This housing joins a drone's left motor, wing, tail boom and pylon. Origin: middle plane; x outboard, y aft of the wing's leading edge, z above the pylon.

- Pylon: top 274 × 50; M6 bolts in 8 mm steel sleeves at y 48, 170, each over a pilot 13 × 2.5 high; 18 mm plugs at y 20, 146; 5 mm drains at y 80, 200.
- Motor mount: face y −38, axis z 45, spigot 48 × 16, four radial M3 screws 9 behind the face.
- Boom: 25 mm, axis z 53, from y 215 aft. The socket for its leads, 20 mm × 10 long, lies just ahead of it; its fairing starts at y 336.
- Wing panels meet it at x ±35. Chord 330, starting at z 51, falling 4° aft.
- Along/above that chord: through spar 28 at 76/9; rear pins 8 at 235/6.5, 16 deep. Outboard only: latch pin 8, neck 5 at x 19, at 40/8; plug 12 at 128/9; safety tab 16 × 16 × 10 at 185/7, M4 at x 27.
- Loads: thrust 65 N, torque 2.1 N·m, 17 N across the boom 0.75 m aft.
- Salt spray; 20 a year.

Bores run through this part in three directions, so it is sintered in PA12, then sealed and painted. The shell is 1.5 mm thick, with solid material left round each bore.

At the nose a round collar about 2.8 mm thick takes the mount's spigot, with a spot face for each screw. The motor's torque then reaches the shell through the full ring.

The boom's 17 N at 0.75 m makes 13 N·m. A socket 121 mm long turns that into a pair of forces of about 105 N. Its last 27 mm is bored to 25.2 and slit underneath, so an M4 screw can clamp it; a second M4 bolt goes right through the boom, which can't then slip out.

The spar passes straight through, so the wing's bending stays in carbon. Outboard, a slot and a sprung well hold the latch's slider, and the well has a drain. A pocket takes the safety tab, with its screw driven from above. A window in the inboard side lets the leads be laid before the centre panel covers it.

CAD program (CadQuery, mm):

```python
"""Left nacelle. Here z counts from 478 below the pylon's top; x and y are the brief's."""

import math
import cadquery as cq

SIDES = (1, -1)  # left, right
SOCKET = 0.3  # play of a tube, pin or tab in a sintered or laser-cut hole
PRINT_WALL = 1.5
PYLON_LINES = [  # z, leading edge, trailing edge, half thickness
    (212, -112, 262, 43),
    (238, -82, 246, 33),
    (266, -32, 216, 28),
    (296, -10, 207, 25),
    (350, -8, 211, 25),
    (400, -7, 224, 25),
    (478, -6, 268, 25),
    (506, -6, 290, 25),
]
PYLON_TOP = 478
WING_Z, INCIDENCE = 529, 4  # leading edge; degrees
ROOT_CHORD = 330
STUB = 35  # half width of the wing section that is part of a nacelle
WING_SECTION = [(-100, 0), (-75, -0.95), (-50, -1.9), (-30, -2.66), (-15, -3.1), (-5, -2.6), (-1.25, -1.55), (0, 0),
                (1.25, 2.1), (5, 4.7), (15, 8), (30, 9.7), (50, 8.6), (75, 4.65), (100, 0)]  # per cent of the chord, underside first
EDGE = 1.5  # half thickness of all trailing edges
THRUST_Z, BOOM_Z, BOOM_D = 523, 531, 25
NACELLE_LINES = [  # y, half width, top, bottom
    (-38, 26.9, 550, 496),
    (-20, 26.9, 550, 496),
    (20, 28, 549, 490),
    (90, 29, 548, 486),
    (200, 29, 555, 486),
    (300, 27, 558, 489),
    (420, 21, 553, 497),
    (475, 16, 549, 513),
    (560, 13.8, 545, 517),
]
NACELLE_END = 336  # seam to the boom fairing
PYLON_BOLT_Y = (48, 170)
PYLON_PLUG_Y = (20, 146)
PYLON_PILOT = 13
PYLON_BOSS = 17
PYLON_PLUG, BOOM_PLUG, NACELLE_DRAIN_Y = (18, 20, 7), (20, 10, 14), (80, 200)  # blind-mate plugs: diameter, length of the socket and of the plug
SPAR_Y, SPAR_Z = 76, 9  # in the wing's own frame
CENTRE_SPAR = (28, 25.1)
REAR_PIN = (8, 6)
REAR_PIN_Y, REAR_PIN_Z, REAR_PIN_DEPTH = 235, 6.5, 16
LEAD_Y, LEAD_Z, PLUG_D = 128, 9, 12  # way of the aileron lead, and its plug
LOCK_Y = 40
LOCK_Z = 8
LOCK_X = 19
LOCK_D = 8
LOCK_TRAVEL = 2.1
LOCK_DOWEL = (3, 24)
WING_TAB, WING_TAB_Y, WING_TAB_Z, WING_SCREW_X, WING_SCREW_SEAT = (16, 16, 10), 185, 7, 27, 18  # a tab on each root rib, screwed in the nacelle
SLIDER_W, SLIDER_T, SLIDER_Z, SLIDER_PIN_Z, LOCK_SPRING = 16, 2, (1, 27), 18.5, (5, 0.5, 13)  # spring: outside, wire, fitted length
BOOM_Y, BOOM_CLAMP = (215, 990), (323, 513.5)  # ends; clamp screw y and z
BOOM_PLAY, BOOM_BOLT_Y, BOOM_BOLT_SEAT, CLAMP_SEAT = 0.2, 280, 16, 10  # a bolt goes through each boom and its socket
MOUNT_Y = -38
MOUNT_D = 54
MOUNT_SPIGOT = (48, 16)
MOUNT_SCREW_AT = 9
CLEAR = {2: 2.4, 2.2: 2.6, 2.9: 3.3, 3: 3.4, 4: 4.5, 5: 5.5, 6: 6.6}
LIMITER = (8, 6.2)


def faired(rows, at):
    """A table of offsets read at any station, on curves that pass through its rows and never overshoot them."""
    k = min(max(sum(r[0] <= at for r in rows) - 1, 0), len(rows) - 2)
    step = rows[k + 1][0] - rows[k][0]
    t = (at - rows[k][0]) / step
    rate = lambda i, j: (rows[i + 1][j] - rows[i][j]) / (rows[i + 1][0] - rows[i][0])

    def slope(i, j):
        p, q = rate(max(i - 1, 0), j), rate(min(i, len(rows) - 2), j)
        return 2 * p * q / (p + q) if p * q > 0 else 0

    return [(1 + 2 * t) * (1 - t) ** 2 * rows[k][j] + t * t * (3 - 2 * t) * rows[k + 1][j]
            + step * t * (1 - t) * ((1 - t) * slope(k, j) - t * slope(k + 1, j)) for j in range(1, len(rows[0]))]


def spaced(first, last, count, crowd=0.0):
    """Stations from first to last; crowd draws them together toward both ends."""
    shares = [k / (count - 1) for k in range(count)]
    return [first + (last - first) * (s - crowd * math.sin(2 * math.pi * s) / (2 * math.pi)) for s in shares]


def inset(shape, t, wall):
    """The point t of a section, moved to its left by a wall."""
    along = shape(t + 1e-4) - shape(t - 1e-4)
    return shape(t) + 1j * along / abs(along) * wall


def on_wing(part):
    """A part drawn in the wing's own frame, brought to the wing's place and incidence."""
    return part.rotate((0, 0, 0), (1, 0, 0), -INCIDENCE).translate((0, 0, WING_Z))


WING_TABLE = [(math.copysign(math.sqrt(abs(at) / 100), at), height / 100) for at, height in WING_SECTION]


def wing_point(chord, s):
    """A point (y + iz) of the wing section: s is 1 at the upper trailing edge, 0 at the nose, -1 at the lower one."""
    return complex(chord * s * s, chord * faired(WING_TABLE, s)[0] + EDGE * s * abs(s))


def wing_body(half_width, wall=0.0):
    """The wing section that is part of the nacelle, less a wall."""
    end = math.sqrt(1 - max(wall, 16 * (wall + 0.3 - EDGE)) / ROOT_CHORD)
    points = [inset(lambda s: wing_point(ROOT_CHORD, -s), s, wall) for s in spaced(-end, end, 37)]
    return on_wing(
        cq.Workplane("YZ", origin=(-half_width, 0, 0))
        .spline([(p.real, p.imag) for p in points], parameters=list(range(len(points))))
        .close()
        .extrude(2 * half_width)
    )


def streamlined(front, rear, half, edge=EDGE):
    """Points (y + i thickness) round a symmetric NACA section."""
    form = lambda u: 2.969 * u ** 0.5 - 1.26 * u - 3.516 * u ** 2 + 2.843 * u ** 3 - 1.036 * u ** 4
    return [complex(front + (rear - front) * s * s, math.copysign(half * form(s * s) + edge * s ** 4, s)) for s in spaced(1, -1, 25)]


def pylon_body(low, high, wall=0.0):
    sections = []
    for z in spaced(low, high, max(4, round((high - low) / 14))):
        front, rear, half = faired(PYLON_LINES, z)
        points = streamlined(front + 2 * wall, rear - 5 * wall, half - wall, EDGE - wall / 2)
        sections.append(
            cq.Workplane("XY", origin=(0, 0, z))
            .spline([(p.imag, p.real) for p in points], parameters=list(range(len(points))))
            .close()
            .val()
        )
    return cq.Solid.makeLoft(sections)


def nacelle_body(first, last, wall=0.0):
    sections = []
    for y in spaced(first, last, 24, 0.5):
        half, top, bottom = faired(NACELLE_LINES, y)
        ellipse = cq.Edge.makeEllipse(
            (top - bottom) / 2 - wall, half - wall,
            cq.Vector(0, y, (top + bottom) / 2), cq.Vector(0, 1, 0), cq.Vector(0, 0, -1),
        )
        sections.append(cq.Wire.assembleEdges([ellipse]))
    return cq.Solid.makeLoft(sections)


def spanwise(y, z, d, first=-50, last=50):
    """A rod along the span, placed in the wing's own frame."""
    return on_wing(cq.Workplane("YZ", origin=(first, y, z)).circle(d / 2).extrude(last - first))


def upright(ys, d, top, bottom=PYLON_TOP):
    """Vertical rods in the middle plane."""
    return cq.Workplane("XY", origin=(0, 0, bottom)).pushPoints([(0, y) for y in ys]).circle(d / 2).extrude(top - bottom)


def boomwise(first, last, d):
    """A rod on the boom's axis."""
    return cq.Workplane("XZ", origin=(0, first, BOOM_Z)).circle(d / 2).extrude(first - last)


def block(xs, ys, zs):
    size = [b - a for a, b in (xs, ys, zs)]
    return cq.Workplane("XY").box(*size, centered=False).translate((xs[0], ys[0], zs[0]))


def bore(at, way, d, depth, lead_in=0.5):
    """A bore into a face that looks the given way, with its lead-in chamfer."""
    tool = (
        cq.Workplane("XZ")
        .polyline([(0, 0.5), (0, -depth), (d / 2, -depth), (d / 2, -lead_in), (d / 2 + lead_in + 0.5, 0.5)])
        .close()
        .revolve(360, (0, 0, 0), (0, 1, 0))
    )
    return cq.Workplane(obj=tool.val().moved(cq.Location(cq.Plane(at, normal=way))))


MOUNT_SCREW_SEAT = MOUNT_D / 2 - 0.6
BOLT_SEAT = PYLON_TOP + 8


def make_room():
    nose = NACELLE_LINES[0][0]
    clamp_y = BOOM_CLAMP[0]
    wing_room = wing_body(STUB - 2, PRINT_WALL).intersect(block((-50, 50), (0, clamp_y - 24), (0, 700)))
    room = cq.Workplane(
        obj=nacelle_body(nose + 17, clamp_y - 10, PRINT_WALL).fuse(wing_room.val(), pylon_body(PYLON_TOP + 3, 504, PRINT_WALL))
    )
    room = room.cut(spanwise(SPAR_Y, SPAR_Z, CENTRE_SPAR[0] + 5)).cut(spanwise(LEAD_Y, LEAD_Z, PLUG_D + 4, STUB - 12))
    for side in SIDES:
        room = room.cut(spanwise(REAR_PIN_Y, REAR_PIN_Z, REAR_PIN[0] + 4, side * (STUB - REAR_PIN_DEPTH - 2), side * 50))
    room = (
        room.cut(upright(PYLON_BOLT_Y, 15, 600))
        .cut(upright(PYLON_PLUG_Y, PYLON_PLUG[0] + 4, PYLON_TOP + PYLON_PLUG[2]))
        .cut(upright(PYLON_BOLT_Y, PYLON_BOSS, BOLT_SEAT))
        .cut(on_wing(block((STUB - WING_TAB[0] - 2, 50), (WING_TAB_Y - WING_TAB[1] / 2 - 2, WING_TAB_Y + WING_TAB[1] / 2 + 2), (WING_TAB_Z - 9, 50))))
        .cut(cq.Workplane("YZ", origin=(-50, BOOM_BOLT_Y, BOOM_Z)).circle(13 / 2).extrude(100))
        .cut(boomwise(BOOM_Y[0] - BOOM_PLUG[1], BOOM_Y[0], BOOM_PLUG[0] + 4))
        .cut(on_wing(block((LOCK_X - 10, 50), (LOCK_Y - 11, LOCK_Y + 11), (-16, 50))))
        .cut(boomwise(BOOM_Y[0] - 2, NACELLE_END, BOOM_D + 3))
    )
    frame = (  # frame at the foot of the boom socket
        cq.Workplane("XZ", origin=(0, BOOM_Y[0] + 2, BOOM_Z))
        .rect(100, 140)
        .pushPoints([(0, -30), (20, 0), (-20, 0)])
        .circle(3.5)
        .extrude(2)
    )
    return room.cut(frame)


def make_left_nacelle():
    nose = NACELLE_LINES[0][0]
    clamp_y, clamp_z = BOOM_CLAMP
    nacelle = cq.Workplane(
        obj=nacelle_body(nose, NACELLE_END).fuse(wing_body(STUB).val(), pylon_body(PYLON_TOP, PYLON_LINES[-1][0]))
    )
    nacelle = nacelle.cut(make_room())

    nacelle = nacelle.cut(bore((0, MOUNT_Y, THRUST_Z), (0, -1, 0), MOUNT_SPIGOT[0] + SOCKET, 18))
    mount_screw = (
        cq.Workplane("YZ", origin=(MOUNT_SCREW_SEAT, MOUNT_Y + MOUNT_SCREW_AT, THRUST_Z))
        .circle(3.1)
        .extrude(3)
        .moveTo(0, 0)
        .circle(CLEAR[3] / 2)
        .extrude(-5)
    )
    for angle in (45, 135, 225, 315):
        nacelle = nacelle.cut(mount_screw.rotate((0, 0, THRUST_Z), (0, 1, THRUST_Z), angle))

    nacelle = (
        nacelle.cut(spanwise(SPAR_Y, SPAR_Z, CENTRE_SPAR[0] + SOCKET))
        .cut(spanwise(LEAD_Y, LEAD_Z, PLUG_D + SOCKET, STUB - 14))
    )
    for side in SIDES:
        nacelle = nacelle.cut(on_wing(bore((side * STUB, REAR_PIN_Y, REAR_PIN_Z), (side, 0, 0), REAR_PIN[0] + SOCKET, REAR_PIN_DEPTH + 0.5)))

    nacelle = (
        nacelle.cut(upright(PYLON_BOLT_Y, PYLON_PILOT + 2 * SOCKET, PYLON_TOP + 3))
        .cut(upright(PYLON_BOLT_Y, LIMITER[0] + SOCKET, 600))
        .cut(upright(PYLON_BOLT_Y, 11, 600, BOLT_SEAT))
    )
    for y in PYLON_PLUG_Y:
        nacelle = nacelle.cut(bore((0, y, PYLON_TOP), (0, 0, -1), PYLON_PLUG[0] + SOCKET, PYLON_PLUG[2] + 1))
    nacelle = nacelle.cut(upright(NACELLE_DRAIN_Y, 5, PYLON_TOP + 4))

    # the leads are laid through this window, which the centre panel then closes
    nacelle = nacelle.cut(on_wing(cq.Workplane("YZ", origin=(-STUB, LEAD_Y + 18, LEAD_Z + 1)).slot2D(96, 22).extrude(3)))

    # wing lock
    spring_foot = SLIDER_Z[0] - LOCK_SPRING[2]
    nacelle = (
        nacelle.cut(on_wing(bore((STUB, LOCK_Y, LOCK_Z), (1, 0, 0), LOCK_D + SOCKET, STUB - LOCK_X + 11)))
        .cut(on_wing(block((LOCK_X - SLIDER_T / 2 - 0.2, LOCK_X + SLIDER_T / 2 + 0.2), (LOCK_Y - SLIDER_W / 2 - 0.2, LOCK_Y + SLIDER_W / 2 + 0.2), (SLIDER_Z[0] - LOCK_TRAVEL - 0.8, 50))))
        .cut(on_wing(cq.Workplane("XY", origin=(LOCK_X, LOCK_Y, spring_foot)).circle((LOCK_SPRING[0] + 0.6) / 2).extrude(50 - spring_foot)))
        .cut(spanwise(LOCK_Y, SLIDER_PIN_Z, LOCK_DOWEL[0] + SOCKET, STUB - LOCK_DOWEL[1] - 0.5))
        .cut(spanwise(LOCK_Y, spring_foot - 0.5, 2.5, LOCK_X))  # drains the spring's well
    )

    # pocket for the root rib's tab, and its screw
    tab_pocket = (
        cq.Workplane("XY", origin=(STUB - WING_TAB[0] / 2, WING_TAB_Y, WING_TAB_Z))
        .box(WING_TAB[0] + 1, WING_TAB[1] + 2 * SOCKET, WING_TAB[2] + SOCKET)
    )
    tab_screw = (
        cq.Workplane("XY", origin=(WING_SCREW_X, WING_TAB_Y, WING_SCREW_SEAT))
        .circle(4.8)
        .extrude(40)
        .moveTo(0, 0)
        .circle(CLEAR[4] / 2)
        .extrude(WING_TAB_Z - WING_SCREW_SEAT)
    )
    nacelle = nacelle.cut(on_wing(tab_pocket)).cut(on_wing(tab_screw))

    # boom socket, its clamp and its cross bolt
    nacelle = (
        nacelle.cut(bore((0, NACELLE_END, BOOM_Z), (0, 1, 0), BOOM_D + BOOM_PLAY, NACELLE_END - BOOM_Y[0]))
        .cut(boomwise(BOOM_Y[0], clamp_y - 14, BOOM_D + SOCKET))  # only the slit end grips
        .cut(boomwise(BOOM_Y[0] - BOOM_PLUG[1] - 1, BOOM_Y[0] + 1, BOOM_PLUG[0] + SOCKET))
    )
    for y, z, seat in ((clamp_y, clamp_z, CLAMP_SEAT), (BOOM_BOLT_Y, BOOM_Z, BOOM_BOLT_SEAT)):
        nacelle = (
            nacelle.cut(cq.Workplane("YZ", origin=(-40, y, z)).circle(CLEAR[4] / 2).extrude(80))
            .cut(cq.Workplane("YZ", origin=(seat, y, z)).circle(4.75).extrude(40 - seat))
            .cut(cq.Workplane("YZ", origin=(-seat, y, z)).polygon(6, (7 + SOCKET) / math.cos(math.pi / 6)).extrude(seat - 40))
        )
    return nacelle.cut(block((-0.75, 0.75), (clamp_y - 26, NACELLE_END), (PYLON_TOP, BOOM_Z)))


result = make_left_nacelle()
```
